- Last insulating block at each end of a furnace half, between the hot chamber and the painted end sheet. Four per furnace, 160 a year.
- Datum: x outward from the neighbouring board's face, y from the tube's axis, h from the parting plane.
- Neighbouring board: half recess of 180 mm diameter, 5 mm deep.
- Liner: steel channel, 320.4 mm wide inside, ending at x 35. One 4.2 × 32 mm screw enters through each side at x 17.5, h 70. A backing board lies at h 140.
- End sheet: inner face at x 78.8. Its folded rims start at y ±128 and reach in to x 54.
- A quartz tube of up to 151 mm lies on the axis and must not be touched.
- The opposite half's block meets this one at h 0.
- Chamber at up to 1,200 °C; in the lid the block hangs from its screws.

This block must stop heat along the tube and fill the space out to the end sheet. Ceramic fibre board of the 1,500 °C alumina grade bears the chamber's heat and weighs little: 2.4 l at 0.3 kg/l is 0.7 kg, or 3.5 N on each of two screws. It is routed from a sawn block.

The first 35 mm fill the liner's width. Beyond the liner the block narrows to 254 mm, which lets it pass between the end sheet's rims with 1 mm to spare on each side. It stops 0.8 mm short of the sheet.

The half bore is 153 mm, so the largest tube keeps 1 mm all round and little heat radiates past it.

A 5 mm half spigot enters the neighbouring board with 0.3 mm play. The joint is stepped, so the chamber can't shine straight through it onto the liner.

Pilot holes of 3.2 mm, 33 mm deep, guide the screws. On the wide part, the outer 13 mm of the parting face lie 3 mm back.

The part in build123d (millimetres):

```python
"""Vestibule."""

from types import SimpleNamespace as Sizes
from build123d import *

FURNACE_L = 900
ZONE_L = 200
ZONES = 3
CHAMBER_R = 90
FIBRE_W = 320
FIBRE_H = 140
MARGIN_W = 13
MARGIN_H = 3
ANCHOR = Sizes(d=4.2, length=32, pilot=3.2, deep=33, h=70)  # screws through the liner's sides carry the fibre
END_BOARD_T = 35
SPIGOT_L = 5
SPIGOT_PLAY = 0.3
THROAT_D = 153
COLLAR_R = 127
FIBRE_L = ZONES * ZONE_L + 6 * END_BOARD_T
VESTIBULE_L = (FURNACE_L - FIBRE_L) / 2 + END_BOARD_T - 2
Y = Vector(0, 1, 0)
CUT = Mode.SUBTRACT


def outline(points, plane=Plane.XY):
    """A closed outline; a third number rounds that corner."""
    if sum(a[0] * b[1] - b[0] * a[1] for a, b in zip(points, points[1:] + points[:1])) < 0:
        points = points[::-1]
    with BuildSketch(plane) as sketch:
        Polygon(*[p[:2] for p in points], align=None)
        for u, v, radius in (p for p in points if len(p) > 2):
            fillet(sketch.vertices().sort_by_distance((u, v, 0))[0], radius)
    return sketch.sketch


def both_sides(half):
    """A line that is symmetric about u = 0, from its second half."""
    return [(-p[0], *p[1:]) for p in half[::-1]] + half


def circles(points, d, plane=Plane.XY):
    with BuildSketch(plane) as sketch:
        with Locations(*points):
            Circle(d / 2)
    return sketch.sketch


def pierce(sketch, reach=4):
    """Cuts a sketch out, so far to either side of its plane."""
    extrude(sketch, amount=reach, both=True, mode=CUT)


def block(xs, ys, zs, mode=Mode.ADD):
    with Locations((sum(xs) / 2, sum(ys) / 2, sum(zs) / 2)):
        Box(abs(xs[1] - xs[0]), abs(ys[1] - ys[0]), abs(zs[1] - zs[0]), mode=mode)


def rod(at, way, d, length, mode=Mode.ADD):
    with Locations(Plane(origin=at, z_dir=way)):
        Cylinder(d / 2, length, align=(Align.CENTER, Align.CENTER, Align.MIN), mode=mode)


def anchor_pilots(x):
    """Mouth and way of the two pilot holes in a block of fibre."""
    return [((x, hand * FIBRE_W / 2, ANCHOR.h), Y * -hand) for hand in (-1, 1)]


def drill_for_anchors(x):
    for mouth, way in anchor_pilots(x):
        rod(mouth, way, ANCHOR.pilot, ANCHOR.deep, CUT)


def fibre_section():
    half = FIBRE_W / 2
    return outline(both_sides([(half - MARGIN_W, 0), (half - MARGIN_W, MARGIN_H), (half, MARGIN_H), (half, FIBRE_H)]), Plane.YZ)


def fibre_spigot():
    """The half spigot that enters the piece before."""
    with BuildSketch(Plane.YZ) as sketch:
        Circle(CHAMBER_R - SPIGOT_PLAY)
        Rectangle(FIBRE_W, FIBRE_H, align=(Align.CENTER, Align.MIN), mode=Mode.INTERSECT)
    return sketch.sketch


with BuildPart() as vestibule:
    extrude(fibre_section(), amount=END_BOARD_T)
    extrude(fibre_spigot(), amount=-SPIGOT_L)
    block((END_BOARD_T, VESTIBULE_L), (-COLLAR_R, COLLAR_R), (0, FIBRE_H))
    pierce(circles([(0, 0)], THROAT_D, Plane.YZ), VESTIBULE_L)
    drill_for_anchors(END_BOARD_T / 2)

result = vestibule.part
```
